- Carries one side of a robot's wrist in the forearm, opposite the drive, while cables pass through it.
- Datum: the wrist's flat side, on the bend axis; distances outward.
- Wrist: a 43 mm locating bore, and four M4 threads on a 52 mm circle. The part turns with it, 115 degrees each way.
- Bearing: 60 × 78 × 10 mm, its outer ring in the forearm. It lies between 1 and 11 mm out.
- Cables: a braided bundle, with plugs up to about 10 by 7 mm that are joined by hand just inside the wrist. A clip on the outer face holds the bundle by one M4 screw, 26 mm from the axis.
- Load: about 0.4 kN radial, and 1 kN in hard stops.
- 800 a year.

Cables want a large bore and the bearing fixes the outside at 60 mm, so the part becomes a thick ring. The bore is 38 mm. The four screw holes then keep 4.75 mm of metal inside them, less at the flared end, and 1.75 outside. C45 steel gives these walls strength and takes a finely turned journal.

The journal is 60.01 mm across, a light press in the bearing. A 64 mm shoulder, 2 mm thick, stops the inner ring 11 mm out, which leaves 1 mm between bearing and wrist. A short pilot of 42.96 mm centres the part in the wrist.

Journal, shoulder and pilot are turned in one chucking, so the bearing runs true to the wrist. The bore flares to 44 mm at its outer end. This lets fingers at the plugs and spares the cables an edge.

The model, in CadQuery:

```python
"""Trunnion. z = 0 is the wrist's flat side and z runs into the wrist, so distances outward are negative. WRIST_Y and CHEEK_FLOOR count from the wrist's middle."""

import cadquery as cq

LEAD_IN = 0.5
PLAY = 0.04  # off the diameter of the pilot
TIGHT = 0.02  # half of it is added to the diameter of the bearing's journal
CHEEK_FLOOR = 50
WRIST_Y = 39
J5_BEARING_BORE = 60
M4_PITCH, M4_CLEAR, M4_TAP_DRILL = 0.7, 4.5, 3.3

TRUNNION_PILOT = 43
TRUNNION_PCD = 52

TRUNNION_BORE, TRUNNION_L, TRUNNION_FLANGE = 38, CHEEK_FLOOR - WRIST_Y, 2
TRUNNION_FACE = -TRUNNION_L - TRUNNION_FLANGE

flange_r = (J5_BEARING_BORE + 4) / 2
journal_r = (J5_BEARING_BORE + TIGHT / 2) / 2
pilot_r = (TRUNNION_PILOT - PLAY) / 2
bore_r = TRUNNION_BORE / 2

outside = [
    (flange_r - LEAD_IN, TRUNNION_FACE),
    (flange_r, TRUNNION_FACE + LEAD_IN),
    (flange_r, -TRUNNION_L - LEAD_IN),
    (flange_r - LEAD_IN, -TRUNNION_L),
    (journal_r, -TRUNNION_L),
    (journal_r, -LEAD_IN),
    (journal_r - LEAD_IN, 0),
    (pilot_r, 0),
    (pilot_r, 3 - LEAD_IN),
    (pilot_r - LEAD_IN, 3),
]
inside = [
    (bore_r + 3, TRUNNION_FACE),
    (bore_r + 1, TRUNNION_FACE + 1.5),
    (bore_r, TRUNNION_FACE + 4),
    (bore_r, 2.5),
    (bore_r + 0.5, 3),
]
trunnion = cq.Workplane("XZ").polyline(outside + inside[::-1]).close().revolve(360, (0, 0), (0, 1))

flange_face = cq.Workplane("XY", origin=(0, 0, TRUNNION_FACE))
trunnion_holes = (
    flange_face.polarArray(TRUNNION_PCD / 2, 45, 360, 4)
    .circle(M4_CLEAR / 2)
    .extrude(-TRUNNION_FACE)
)

# M4, 8 deep, with the tap drill running on below the thread
wrist_clip_tap = (
    flange_face.center(0, 26)
    .circle(4 / 2)
    .extrude(8)
    .union(
        cq.Workplane("XY", origin=(0, 26, TRUNNION_FACE))
        .circle(M4_TAP_DRILL / 2)
        .extrude(8 + 3 * M4_PITCH)
    )
)

result = trunnion.cut(trunnion_holes).cut(wrist_clip_tap)
```
